We need a housing for a downward-looking sonar and two small radios, hung under one rotor of a quadrotor. x runs along it from the inner end, y up from its underside, and z from its closed side toward its lid.

- Sonar: two cans of 10 mm diameter, 20 mm apart and 7 mm long, on a board 36 x 10.6 x 3 mm. Their middle is at x = 77. They need a free view down.
- Radios: 26 x 12 x 4 and 22 x 9 x 4 mm, beside or above the sonar.
- A flat 1.5 mm lid closes one long side. Two 2.2 mm screws at x = 4 and 17, y = 22 also hold the pod to its carrier; they enter up to 8 mm.
- Three cables, up to 2 mm thick, arrive at the inner end, low down.
- Room: 110 x 30 x 16 mm.
- Light, dry use, radio must pass. 100 a year.

Radio rules out a metal box, and a hundred a year suits printing in nylon powder. PA12 lets the signal through and takes tapping screws. One long side is fully open, so loose powder comes out and the devices go in from the front.

The pod is 103 x 26 x 13 mm with 1.5 mm walls. That leaves 11.5 mm of depth for the 10.6 mm sonar board, and 23 mm of height, so that a radio fits above it.

The cans look down through two 8 mm holes at x = 67 and 87. Being 2 mm smaller than the cans, the holes leave a lip on which these rest.

Four screw posts, 6 mm thick, stand in the corners and near the carrier. Two are at the given places and two at x = 99, to hold the lid's far end. Their 1.7 mm pilots are 9.5 mm deep, so no screw bottoms. A notch 4 mm high and 7 mm deep in the inner end lets the cables be laid in before the lid closes.

The part in CadQuery (millimetres):

```python
"""Sonar pod. x along the pod, y up; z = 0 on its closed side, open toward +z."""

import cadquery as cq

WALL = 1.5
PILOT_22 = 1.7
POST_D = 5.5
POD = (103, 26, 13)
POD_SCREWS = [(4, 22), (17, 22), (99, 4), (99, 22)]  # along and up; the first two also take the bracket
POD_NOTCH = (4, 7)  # height and depth of the cables' way in
SONAR_AT, SONAR_PITCH, SONAR_CAN = 77, 20, 10

length, height, depth = POD
cavity = cq.Workplane(origin=(WALL, WALL, WALL)).box(
    length - 2 * WALL, height - 2 * WALL, depth, centered=False
)
posts = cq.Workplane().pushPoints(POD_SCREWS).circle(POST_D / 2 + 0.25).extrude(depth)
pod = (
    cq.Workplane()
    .box(*POD, centered=False)
    .edges("|Z")
    .fillet(0.8)
    .cut(cavity)
    .union(posts)
    .faces(">Z")
    .workplane(origin=(0, 0, depth))
    .pushPoints(POD_SCREWS)
    .hole(PILOT_22, 9.5)
)

# the sonar looks down through these
sonar_holes = (
    cq.Workplane("XZ")
    .pushPoints([(SONAR_AT + s * SONAR_PITCH / 2, (depth + WALL) / 2) for s in (-1, 1)])
    .circle(SONAR_CAN / 2 - 1)
    .extrude(2 * WALL, both=True)
)
notch = (
    cq.Workplane(origin=(0, WALL + POD_NOTCH[0] / 2, depth - POD_NOTCH[1]))
    .box(4 * WALL, *POD_NOTCH, centered=(True, True, False))
)

result = pod.cut(sonar_holes).cut(notch)
```
